- Holds a bicycle's cassette carrier on the hub axle and seats in the frame on the drive side.
- Datum: the frame's face, inward.
- Frame: 19 mm recess, 12 mm thru-axle through the nut.
- Axle: ends 4.5 mm in; M15 x 1 to 13 mm, then a plain 14.99 mm journal.
- Bearing inner ring, 15 mm bore, 19.2 mm outside, with its face at 19.5 mm. The nut clamps this ring only.
- A rubber dust seal, 16.7 mm bore and 1.5 mm thick, must sit still on the nut from 17 to 18.5 mm. Its lip runs in a turning 29.5 mm mouth.
- Chain pull bends the axle at this end, and the thread should be spared that.
- 10 kN of clamping; tightened to 15 N m, greased, and undone at each service with an ordinary spanner.
- Mud and rain.
- 100,000 a year.

This nut is long because the bearing stands 19.5 mm inside the frame face. I use that length: the first 8.5 mm is a plain 15.05 mm bore, and 6.5 mm of it rides on the journal with 0.06 mm of clearance. Once the axle bends enough to take up that clearance, the journal carries part of the bending and spares the thread. Beyond it, nearly six full turns of M15 x 1 hold the clamping load.

It is cold headed from C10C steel, then bored, grooved, threaded and chrome plated. The thread is turned true to the bore, or the two would fight.

The outside is 18.8 mm, which fits the recess and stays within the bearing's inner ring. A groove 17.4 mm across and 1.5 mm wide, 1 mm from the bearing, stretches the dust seal by 0.7 mm so that it grips. Two flats 16.9 mm apart over the last 4.2 mm take a 17 mm spanner.

The model, in OpenSCAD:

```openscad
/*
Right nut. z = 0 is the face on the bearing; +Z runs outward, to the frame's face at 19.5 mm.
*/

$fn = 96;

WIDTH = 148;
THRU_BORE = 12.1;
END_D = 18.8;
EDGE = 0.3;  // broken edges
RUNNING_GAP = 0.5;  // at each end of the ratchet
BEARING_W = 7;
SEAL_W = 4;
RING_W = 9;
SHELL_L = 82;
SEAL_Z = SHELL_L - SEAL_W;
RING_Z = SEAL_Z - RUNNING_GAP - RING_W;
DEEP_SEAT_Z = 10;
AXLE_THREAD = 15;
AXLE_PITCH = 1;
SPACER_TUBE_L = 16.5;
LEFT_NUT_D = 22;
LEFT_NUT_L = 12;
// for a 17 spanner
RIGHT_FLATS = 16.9;
RIGHT_FLATS_L = 4.2;
END_CHAMFER = 0.5;
NUT_FLOOR = 1.5;
NUT_THREAD_END = 3;
PILOT_D = 15.05;  // the long right nut rides on the journal, which keeps bending off the thread
DUST_GROOVE_D = 17.4;
DUST_GROOVE_W = 1.5;
DUST_GROOVE_Z = 1;  // z from the bearing
ROTOR_FACE = 19;
RING_AT = ROTOR_FACE + RING_Z;
BODY_AT = RING_AT + RUNNING_GAP;
DEEP_BEARING = BODY_AT + DEEP_SEAT_Z;
OUTER_BEARING = DEEP_BEARING + BEARING_W + SPACER_TUBE_L;
RIGHT_NUT_AT = OUTER_BEARING + BEARING_W;
RIGHT_NUT_L = WIDTH - RIGHT_NUT_AT;
PILOT_L = RIGHT_NUT_L - LEFT_NUT_L + AXLE_PITCH;
eps = 0.01;

function dust_groove(inboard_d, outboard_d) =
    let (near = DUST_GROOVE_Z, far = DUST_GROOVE_Z + DUST_GROOVE_W)
    [
        [inboard_d / 2, near],
        [DUST_GROOVE_D / 2, near],
        [DUST_GROOVE_D / 2, far],
        [outboard_d / 2, far],
    ];

outside = [
    [END_D / 2 - EDGE, 0],
    [END_D / 2, EDGE],
    each dust_groove(END_D, END_D),
];
length = RIGHT_NUT_L;
flats = RIGHT_FLATS;
flats_l = RIGHT_FLATS_L;
pilot_l = PILOT_L;

major = AXLE_THREAD / 2;
core = (AXLE_THREAD - AXLE_PITCH) / 2;
floor_z = length - NUT_FLOOR;
thread_end = length - NUT_THREAD_END;

section = [
    [PILOT_D / 2, 0],
    each outside,
    [END_D / 2, length - END_CHAMFER],
    [END_D / 2 - END_CHAMFER, length],
    [THRU_BORE / 2, length],
    [THRU_BORE / 2, floor_z],
    [core, floor_z],
    [core, thread_end],
    [major, thread_end],
    [major, pilot_l],
    [PILOT_D / 2, pilot_l],
];

module spanner_flats() {
    translate([0, 0, length - flats_l])
        linear_extrude(flats_l + eps)
            difference() {
                circle(LEFT_NUT_D);
                square([flats, LEFT_NUT_D], center = true);
            }
}

difference() {
    rotate_extrude()
        polygon(section);
    spanner_flats();
}
```
